This panel closes the left side of a boiler that stands against a wall. Measure x forward from the wall, z up from the floor and y inward from the panel's outer face.

- It covers x 0 to 503, from z 12 to a top cover that rests on it at z 825. At x 20, y 7.5 the cover drops over a peg, a 4.2 mm self-tapping screw driven up from below.
- M5 screws at (x 195, z 755), (172, 140) and (440, 36) enter seats at y 4.5. Other bosses inside also reach y 4.5.
- Water pipes pass at (195, 810) and (140, 75), with fittings up to 50 across.
- The front edge takes 4.2 mm self-tapping screws at y 10.5: for the top cover at z 836, where the thread is in the cover, and for other panels at z 738 and 187.
- A lift-off panel hangs there on a hook 10 wide, which enters at z 690 to 703.
- Front load: about 50 N.
- Kitchen use, visible, earthed through its screws.
- 3,000 a year.

A flat sheet this size would drum and bow, so I turn its edges inward: 20 mm at front, rear and top, and 12 mm at the bottom. That makes 1 mm DC01 stiff enough, and gives the other panels somewhere to fasten. It is punched on a turret, folded and painted.

The seats lie 3.5 mm behind the sheet's inner face. Dimples 18 across and 3.5 deep reach them, keep the sheet clear of the other bosses and sink the screw heads almost flush.

For the upper pipe there is a notch 56 wide, open at the top. The lower rear corner is cut away on a slope, with a 42 mm radius that stays nearly 27 mm from the lower pipe's centre.

In the front flange are 3.2 mm holes for self-tapping screws and a 12 x 13 slot for the hook. A tab rises above the flange with a 4.8 mm clearance hole for the top cover's screw.

The part in CadQuery (millimetres):

```python
"""Left side panel. Its outer face is y = 0."""

import math

import cadquery as cq

HEIGHT = 850
WIDTH = 255
HALF = WIDTH / 2
SHEET = 1
FRONT = 503  # front of the side panels
SKIRT, SEAM = 12, 825  # lower and upper edge of the side panels
PANEL_TOP = 691
CUTOUT_X, CUTOUT_REAR_Z, CUTOUT_FRONT_Z, CUTOUT_R = 178, 124, 96, 42
NOTCH_D = 56
NOTCH_Z = 806
SIDE_SCREWS = [(195, 755), (172, 140), (440, 36)]
DIMPLE_D, DIMPLE_H, DIMPLE_HOLE = 18, 3.5, 6.5
FLANGE, RETURN, SCREW_Y = 20, 12, 117
TOP_SCREW_Z, CONTROLS_SCREW_Z, GRILLE_SCREW_Z = 836, 738, 187
PEG_X, PEG_Y = 20, 120  # locate the rear of the top panel
HOOK_SLOT = 12
LIFT = 12
BITE_42 = 3.2
CLEAR_42 = 4.8
FLOW_PORT = (195, 810)


def folded(plane, corner, legs, span, t=SHEET):
    """Sheet with one square bend of inside radius t, between two offsets of the plane.

    The legs are signed lengths from the outer corner along the plane's x and y.
    """
    x, y = corner
    u, v = legs
    tu, tv = math.copysign(t, u), math.copysign(t, v)
    return (
        cq.Workplane(plane)
        .workplane(offset=span[0])
        .moveTo(x + u, y)
        .lineTo(x + 2 * tu, y)
        .tangentArcPoint((x, y + 2 * tv), relative=False)
        .lineTo(x, y + v)
        .lineTo(x + tu, y + v)
        .lineTo(x + tu, y + 2 * tv)
        .tangentArcPoint((x + 2 * tu, y + tv), relative=False)
        .lineTo(x + u, y + tv)
        .close()
        .extrude(span[1] - span[0])
    )


def dimple(x, z, skin):
    r = DIMPLE_D / 2
    return cq.Workplane(
        obj=cq.Solid.makeCone(r + DIMPLE_H, r, DIMPLE_H, cq.Vector(x, skin, z), cq.Vector(0, 1, 0))
    )


bend, port_x = 2 * SHEET, FLOW_PORT[0]
low, high, screw_y = SKIRT + bend, SEAM - bend, HALF - SCREW_Y

part = (
    cq.Workplane("XZ")
    .polyline([
        (bend, CUTOUT_REAR_Z), (CUTOUT_X, CUTOUT_FRONT_Z), (CUTOUT_X, low), (FRONT - bend, low),
        (FRONT - bend, high), (bend, high),
    ])
    .close()
    .extrude(-SHEET)
    .edges(cq.selectors.NearestToPointSelector((CUTOUT_X, SHEET / 2, CUTOUT_FRONT_Z)))
    .fillet(CUTOUT_R)
)

part = (
    part
    .union(folded("XY", (0, 0), (FLANGE, FLANGE), (CUTOUT_REAR_Z, high)))
    .union(folded("XY", (FRONT, 0), (-FLANGE, FLANGE), (low, high)))
    .union(folded("YZ", (0, SEAM), (FLANGE, -FLANGE), (8, FRONT - 8)))
    .union(folded("YZ", (0, SKIRT), (RETURN, RETURN), (CUTOUT_X, FRONT - 8)))
    .union(
        cq.Workplane("XY", origin=(FRONT - SHEET, bend, high))
        .box(SHEET, FLANGE - bend, TOP_SCREW_Z + 8 - high, centered=False)
    )
)

part = part.cut(
    cq.Workplane("XZ")
    .center(port_x, HEIGHT)
    .slot2D(2 * (HEIGHT - NOTCH_Z) + NOTCH_D, NOTCH_D, 90)
    .extrude(-FLANGE)
)

for x, z in SIDE_SCREWS:
    part = part.union(dimple(x, z, SHEET)).cut(dimple(x, z, 0))

side_holes = cq.Workplane("XZ").pushPoints(SIDE_SCREWS).circle(DIMPLE_HOLE / 2).extrude(-6)
top_screw = (
    cq.Workplane("YZ", origin=(FRONT, 0, 0))
    .moveTo(screw_y, TOP_SCREW_Z)
    .circle(CLEAR_42 / 2)
    .extrude(3, both=True)
)
front_screws = (
    cq.Workplane("YZ", origin=(FRONT, 0, 0))
    .pushPoints([(screw_y, z) for z in (CONTROLS_SCREW_Z, GRILLE_SCREW_Z)])
    .circle(BITE_42 / 2)
    .extrude(3, both=True)
)
peg_hole = (
    cq.Workplane("XY", origin=(PEG_X, HALF - PEG_Y, SEAM))
    .circle(BITE_42 / 2)
    .extrude(3, both=True)
)
hook_slot = (
    cq.Workplane("XY", origin=(FRONT, screw_y, PANEL_TOP - SHEET))
    .box(4, HOOK_SLOT, LIFT + SHEET, centered=(True, True, False))
)

result = part.cut(side_holes).cut(top_screw).cut(front_screws).cut(peg_hole).cut(hook_slot)
```
